At the back of a robot joint's motor this part carries the rotor's rear ball bearing, 15 × 24 × 5 mm, which has to slide a little under a 0.8 mm spring washer, and a brake that reacts 1.4 N m. From the housing's end face, positive toward the motor, the housing is 78 mm across with a 68 mm bore and four M2.5 threads on a 73 mm circle; the bearing's front face lies at +2.8 mm, the windings end at +2 mm between radii of 21.5 and 32 mm, and the rotor ends at +5 mm. Behind go the brake, on three M2.5 screws on a 42 mm circle, and a circuit board, on three M2.5 pillars on a 55 mm circle; three motor leads, 6 mm wide together, come out at a radius of 26.5 mm, and 3,000 are needed a year. Counted from the leads, anticlockwise as seen from the motor, the first housing thread lies at 45°, the first brake screw at 60° and the first pillar at 90°, each set evenly spaced.

Rotor and stator must run concentric, so bearing seat and pilot are turned on one piece of 6061-T6. A 1.5 mm pilot of 67.96 mm centres the plate in the housing and stays 0.5 mm clear of the windings.

The flange is only 3 mm thick, because the brake loads each screw with just 1.4 / 0.021 / 3 = 22 N. With the pilot there are 4.5 mm for the M2.5 threads of brake and pillars.

The bearing needs more depth than that, so a 29 mm boss reaches forward inside the windings and ends 1 mm before the rotor. The bearing enters from behind into a 24.03 mm bore, in which it can slide. A lip stops it after 0.3 mm of float, and the washer lies behind it against the brake. A slot 8 mm wide, open at the rim, lets the leads out.

The model, in build123d:

```python
"""Large rear plate. z rises from this plate through the motor to the joint's output face at z = 0; the housing's end face, from which the brief measures, lies at z = -82.5."""

import math
from dataclasses import dataclass
from build123d import *

BAND_T = 0.6
LEAD_IN = 0.4
SLIP = 0.04
HUB_WEB = 6
HUB_SPIGOT = 2
BEARING_D = 24
BEARING_W = 5
BEARING_SEAT, WASHER_H, BEARING_FLOAT = BEARING_D + 0.03, 0.8, 0.3  # the front bearing is bonded; the rear one floats on a wave washer
LIP_SEAL_W = 4
GEAR_WALL = 5
WINDING = 3
WINDING_GAP = 0.5
REAR_PLATE_T = 3
REAR_PILOT = 1.5
BOARD_GAP = 9
PILLAR_PCD = 55
LEAD_ANGLE, LEAD_R, LEAD_SLOT = -30, 26.5, 8


@dataclass
class Size:
    """A joint's sizes."""
    name: str
    radius: float
    seat_screws: int
    link_pcd: int
    screws: int
    gear: int
    gear_d: int
    gear_pcd: int
    gear_count: int
    gear_screw: int
    teeth_d: float
    cup_l: float
    spline_t: float
    boss_d: float
    flex_pcd: float
    flex_pilot: int
    flex_screw: int
    flex_pin: float
    o_ring_d: int
    cord: float
    roller_w: int
    race_d: int
    land_d: int
    pilot_d: int
    output_pcd: int
    output_m: int
    stator_d: int
    rotor_d: int
    stack: int
    amps: float
    rated: int
    peak: int
    brake_d: int
    brake_l: int
    brake_torque: float
    brake_watts: int
    tube_top: int = HUB_SPIGOT
    variant: str = ""
    varied: tuple = ()

    def __post_init__(self):
        self.seat_d = 2 * self.radius - 8
        self.neck_d = 2 * (self.radius - BAND_T)
        self.turning_neck_d = 2 * self.radius - 2
        self.cup_room_d = self.teeth_d + 1.8
        self.seal_d = self.land_d + 7
        self.spigot_d = self.output_pcd + 9
        self.pin_pcd = self.boss_d - self.flex_pin - 1.8
        self.case_d = self.stator_d + 10
        self.case_pcd = self.stator_d + 5
        self.brake_pcd = self.brake_d - 6
        self.flange_pcd = 2 * self.radius - 19
        self.flange_bore = self.flange_pcd - 11
        self.plate_bore = self.flange_bore - 6
        self.lead_r = min(LEAD_R, self.stator_d / 2 - 4)
        self.groove = 0.8 * self.cord
        self.pillar_l = self.brake_l + BOARD_GAP
        self.roller_z = -HUB_WEB - 1 - self.roller_w
        self.race_z = self.roller_z + (self.roller_w - LIP_SEAL_W) / 2
        self.wall_z = self.roller_z - self.cup_l
        self.head_z = self.wall_z - GEAR_WALL + 0.5 + self.gear_screw
        self.motor_z = self.wall_z - 1 - BEARING_W
        self.stack_z = self.wall_z - GEAR_WALL - WINDING_GAP - WINDING
        self.end_z = self.stack_z - self.stack - WINDING - WINDING_GAP - REAR_PILOT
        self.brake_z = self.end_z - REAR_PLATE_T
        self.rear_bearing_z = self.brake_z + WASHER_H + BEARING_W
        self.ring_z = self.brake_z - self.brake_l - 0.5
        self.board_z = self.brake_z - self.pillar_l

    def piece(self, kind):
        return f"{self.variant if kind in self.varied else self.name} {kind}"


LARGE = Size("Large", radius=46, seat_screws=12, link_pcd=54, screws=8,
             gear=20, gear_d=70, gear_pcd=62, gear_count=12, gear_screw=40, teeth_d=50.8, cup_l=29, spline_t=7.5, boss_d=32, flex_pcd=24, flex_pilot=16, flex_screw=10, flex_pin=3, o_ring_d=55, cord=1,
             roller_w=13, race_d=50, land_d=45, pilot_d=24, output_pcd=36, output_m=5,
             stator_d=68, rotor_d=40, stack=20, amps=12, rated=64, peak=107, brake_d=48, brake_l=15, brake_torque=1.4, brake_watts=8)
PITCH = {2.5: 0.45, 3: 0.5, 4: 0.7, 5: 0.8, 6: 1, 12: 1, 16: 1.5}
CLEARANCE = {2.5: 2.9, 3: 3.4, 4: 4.5, 5: 5.5, 6: 6.6}


def bolt_circle(pcd, count, z, start=0, flip=False):
    """Places on a pitch circle, their z pointing out of the face."""
    return [Rot(0, 0, start + 360 * k / count) * Pos(pcd / 2, 0, z) * Rot(180 * flip, 0, 0) for k in range(count)]


def point(frame, x=0, y=0, z=0):
    return [round(v, 4) for v in (frame * Pos(x, y, z)).position]


def heading(frame, x=0, y=0, z=1):
    return [round(v, 7) for v in (frame * Pos(x, y, z)).position - frame.position]


def plain(places, d, depth, **more):
    return [dict(at=point(p), along=heading(p, z=-1), d=d, depth=depth, **more) for p in places]


def cleared(places, m, depth):
    return plain(places, CLEARANCE[m], depth + 2)


def tapped(places, m, depth, run_out=3):
    return plain(places, round(m - PITCH[m], 2), depth + run_out * PITCH[m], tap=m, tap_depth=depth, pitch=PITCH[m])


def spun(outline):
    """A solid of revolution about z from (radius, z) corners."""
    return Solid.revolve(Face(Wire.make_polygon([(r, 0, z) for r, z in outline])), 360, Axis.Z)


def drill(holes):
    """Cuts the holes, with drill point, thread and countersink, from the piece being built."""
    cutters = []
    for h in holes:
        r, deep = h.get("ream", h["d"]) / 2, h["depth"]
        mouth = [(r, -0.3)]
        if "tap" in h:
            mouth = [(h["tap"] / 2, -0.3), (h["tap"] / 2, h["tap_depth"]), (r, h["tap_depth"])]
        if "countersink" in h:
            mouth = [(h["countersink"] / 2 + 0.3, -0.3), (r, h["countersink"] / 2 - r)]
        cutters.append(Plane(h["at"], z_dir=h["along"]).location * Rot(0, 0, 17) * spun([(0, -0.3), *mouth, (r, deep), (0, deep + 0.3 * h["d"])]))
    add(cutters, mode=Mode.SUBTRACT)


def stepped(z, steps, inside=False, chamfer=LEAD_IN):
    """The corners (radius, z) of a stepped outside or bore from z downward; steps are (diameter, down to z). Every outer edge has a lead-in."""
    way, line = -1 if inside else 1, []
    for k, (d, to) in enumerate(steps):
        for at, other, first in ((z, k - 1, True), (to, k + 1, False)):
            c = min(chamfer, way * (d - steps[other][0]) / 2) if 0 <= other < len(steps) else chamfer
            edge = [(d / 2 - way * c, at), (d / 2, at - c if first else at + c)] if c > 0 and d else [(d / 2, at)]
            line += edge if first else edge[::-1]
        z = to
    return [p for p, q in zip(line, [None, *line]) if not q or math.dist(p, q) > 1e-6]


def half_section(outside, inside):
    """The sketch between an outside and a bore, to be revolved about z."""
    return Face(Wire.make_polygon([(r, 0, z) for r, z in (*outside, *inside[::-1])]))


def pillar_places(z, flip=True):
    return bolt_circle(PILLAR_PCD, 3, z, 60, flip)


def case_screws(s, z):
    return bolt_circle(s.case_pcd, 4, z, 15, True)


def brake_screws(s, z):
    return bolt_circle(s.brake_pcd, 3, z, 30, True)


def rear_plate_outline(s):
    """The bearing goes in from the brake's side, and floats between the lip and the wave washer."""
    lip = s.rear_bearing_z + BEARING_FLOAT
    return (stepped(lip + 0.9, [(BEARING_D + 5, s.end_z + REAR_PILOT), (s.stator_d - SLIP, s.end_z), (s.case_d, s.brake_z)]),
            stepped(lip + 0.9, [(BEARING_D - 3, lip), (BEARING_SEAT, s.brake_z)], True, 0.3))


def rear_plate_holes(s):
    return cleared(case_screws(s, s.brake_z), 2.5, REAR_PLATE_T) + tapped(brake_screws(s, s.brake_z) + pillar_places(s.brake_z), 2.5, REAR_PLATE_T + REAR_PILOT + 1)


def lead_slot(s):
    """The way out for the motor's leads."""
    with BuildSketch() as sketch, PolarLocations((s.lead_r + s.case_d / 2) / 2, 1, LEAD_ANGLE):
        SlotCenterToCenter(s.case_d / 2 - s.lead_r, LEAD_SLOT)
    return sketch.sketch


s = LARGE

with BuildPart() as plate:
    revolve(half_section(*rear_plate_outline(s)), Axis.Z)
    extrude(lead_slot(s), s.brake_z, mode=Mode.SUBTRACT)
    drill(rear_plate_holes(s))

result = plate.part
```
